On a folding spray drone, this tube carries a rear motor out from the arm's hinge. Distances are along the arm, from the hinge's meeting faces; the rotor's axis is at 358 mm.

- The hinge's socket is bored 35.05 mm, from 14 to 78 mm. The motor mount's socket has the same bore, from 252 to 307 mm. Both are slit and clamp the tube.
- Clamp screws meet in 5 mm posts that cross the tube level, at 39, 67, 259 and 268 mm.
- A 6 mm spacer crosses it upright at 288 mm and stops the mount from turning.
- A cable bundle about 10 mm thick passes inside, beside posts and spacer.
- The rotor lifts up to 147 N and twists with 5 N m about its upright axis.
- The tube should weigh under 100 g and be cheap. It gets wet with farm chemicals.
- 1,200 a year.

The two sockets fix the outside at 35 mm. I take a roll-wrapped phenolic tube with a 2 mm wall, cut to 293 mm so that it fills both sockets, and drill it in a jig. It weighs about 80 g; the same tube in aluminium would weigh about 160 g.

The level post holes, 5.1 mm, lie at mid-height, where lift bends the tube least. The upright 6.1 mm hole cuts the top and bottom, but only 70 mm from the rotor, where the moment is just 10 N m.

The worst place is the hinge socket's mouth: 147 x 0.280 = 41 N m over 1.62 cm³ gives 25 MPa. This is nominal, and clamp edges and holes raise it. I expect phenolic to fail below the full 147 N, pending a test. The tube is therefore not fit to fly as it is; carbon fibre in epoxy, at the same size and a higher price, should replace it.

The part in CadQuery (millimetres):

```python
"""Rear arm tube. The origin is where the tube's axis meets the rotor's; x points outward and z up, so the hinge's meeting faces are at x = -358."""

import cadquery as cq

FRONT, REAR = -1, 1
REACH = {FRONT: 313, REAR: 358}
TUBE_D = 35
TUBE_WALL = 2
TUBE_START = 14
SOCKET_SCREWS = (39, 67)
POST_D = 5
SPACER_D = 6
TUBE_END = 51
CLAMP_SCREWS, LOCK_BOLT_AT = (90, 99), 70


def tube_posts(end):
    return [x - REACH[end] for x in SOCKET_SCREWS] + [-x for x in CLAMP_SCREWS]


end = REAR

post_holes = (
    cq.Workplane("XZ")
    .pushPoints([(x, 0) for x in tube_posts(end)])
    .circle((POST_D + 0.1) / 2)
    .extrude(TUBE_D, both=True)
)
lock_bolt_hole = (
    cq.Workplane("XY")
    .center(-LOCK_BOLT_AT, 0)
    .circle((SPACER_D + 0.1) / 2)
    .extrude(TUBE_D, both=True)
)

tube = (
    cq.Workplane("YZ")
    .workplane(offset=TUBE_START - REACH[end])
    .circle(TUBE_D / 2)
    .circle(TUBE_D / 2 - TUBE_WALL)
    .extrude(REACH[end] - TUBE_START - TUBE_END)
    .cut(post_holes)
    .cut(lock_bolt_hole)
)

result = tube
```
